Liquid in this hand pipette is moved by an air cushion, and the piston must displace 101.5 µL in 8 mm of stroke, with full-scale errors inside 0.8 µL. Measured down from its upper end, which is held in a plastic cap's socket, 3.94 mm wide and 8 mm deep, the underside of a greased rubber seal lies at 32.5 mm at rest and at 45.1 mm when the liquid end is taken off and the spring lifts the piston, which should still stay in the seal. The seal's lip is 3.82 mm across when free, a guide above it has a 4.12 mm bore, and at the bottom of the stroke the air chamber starts to narrow 46 mm below the piston's upper end; it goes through steam at 121 °C for 20 minutes, and we need 50,000 a year.

101.5 µL over 8 mm asks for 12.69 mm² of area, which is a diameter of 4.02 mm. That size has to be held closely: 0.01 mm more adds 2 × 0.01/4.02 = 0.5%, or 0.5 µL of the 0.8 µL allowed. So the piston is turned from bar, then ground and polished where the seal runs. A polished face also spares the lip.

I use 316 stainless, which stands repeated steam and the sample's vapour.

Length has a narrow window. Under 45.1 mm the piston would start to leave the seal when the liquid end comes off; over 46 mm its end would reach into the narrowing chamber, where it could strike. It is 45.5 mm.

The lower end tapers over 1.1 mm to 3.2 mm across, less than the free lip's 3.82 mm, so it enters the seal without cutting it. The upper 8 mm is knurled and pressed into the cap, whose socket is 0.08 mm smaller.

The part in CadQuery (millimetres):

```python
"""Piston; z is 0 at its lower, tapered end and runs up to the end held in the cap."""

import cadquery as cq

PISTON_D = 4.02
PISTON_L = 45.5

r = PISTON_D / 2
result = (
    cq.Workplane("XZ")
    .polyline([(0, 0), (r - 0.4, 0), (r, 1.1), (r, PISTON_L - 0.3), (r - 0.3, PISTON_L), (0, PISTON_L)])
    .close()
    .revolve(360, (0, 0, 0), (0, 1, 0))
)
```
